The black PC-ABS shell on the lower leg of a walking exoskeleton has a flat facet on its outer rear shoulder. The facet is to carry a light-coloured accent.

- Measured on the facet from a point on its front crease, the flat runs 36 mm to the rear, 80 mm up and 36 mm down. The accent must stay inside it.
- The left shell's facet is the mirror image of the right one's. One piece should serve both.
- It may stand up to 1.5 mm above the facet.
- It carries no load, but meets rain, wiping and knocks from chairs, and must not catch on clothing.
- 200 a year are needed.

Nothing loads this piece, so it can be a flat plate: white ABS, 1 mm thick, cut on a router and glued to the shell. A laser would melt and brown the edges, and ABS gives off poisonous fumes under it. The colour goes right through, so a scratch doesn't show black.

Its outline has four sides. The front edge is 63 long and follows the crease 1 mm behind it; the rear edge is 44 long. The width is 22 to 24, which leaves at least 11 of bare facet at the rear. Corners of 3.5 radius give clothing no point to lift.

Both faces are alike and there are no holes or bevels, so the piece for the left leg is the same one turned over.

CAD program (FreeCAD, mm):

```python
"""Shank inset."""

import FreeCAD as App
import Part
from FreeCAD import Vector

INSET_T = 1
inset = [(-23, 36), (-1, 44), (-1, -19), (-25, -8)]

corners = [Vector(x, y, 0) for x, y in inset]
blank = Part.Face(Part.makePolygon(corners + corners[:1]))

plate = blank.extrude(Vector(0, 0, INSET_T))
upright = [e for e in plate.Edges if e.BoundBox.ZLength > INSET_T / 2]
plate = plate.makeFillet(3.5, upright)

result = plate
Part.show(result)
```
